Design the cross member that joins the two sides of a swinging arm under a simulator cabin. It lies on the arm's hinge axis, 95 mm above the floor, between two steel bearing blocks. Their facing ends are 120 mm square and 1,600 mm apart. The arm's far end is 760 mm from this axis and can see 3 kN sideways, which the cross member must resist by keeping the blocks square to the arm. Hoses and a conduit lie on the floor beneath it, up to 28 mm high, and the arm swings over them through about 35°. Four a year, indoors.

The side load tries to rack the arm: 3 kN × 760 mm = 2.3 kNm. Even if this member took all of that in bending, a 100 mm tube with a 5 mm wall, section modulus 33,800 mm³, would see only 68 MPa. S235 is enough.

A round tube suits a part that turns on its own axis. Its underside stays 45 mm above the floor at every angle, 17 mm clear of the conduit. A square section would dip its corners as it swings. It also resists twist between the two sides well.

The 100 mm diameter leaves a 10 mm margin on the 120 mm block faces, room for a fillet weld all round. Both ends are sawn square at 1,600 mm. There's nothing to machine, because the bearings sit in the blocks.

The part in OpenSCAD (millimetres):

```openscad
// Arm front tube. Drawn along x with one end at the origin and its centreline on z = 0; in the arm it lies crosswise, 95 above the floor.

$fn = 192;

arm_tube_d = 100;
arm_tube_wall = 5;
arm_half = 940;
node_long = 140;

length = 2 * (arm_half - node_long);
eps = 1;

module section_of(d, wall) {
    difference() {
        circle(d = d);
        circle(d = d - 2 * wall);
    }
}

rotate([90, 0, 90])
    linear_extrude(length)
        section_of(arm_tube_d, arm_tube_wall);
```
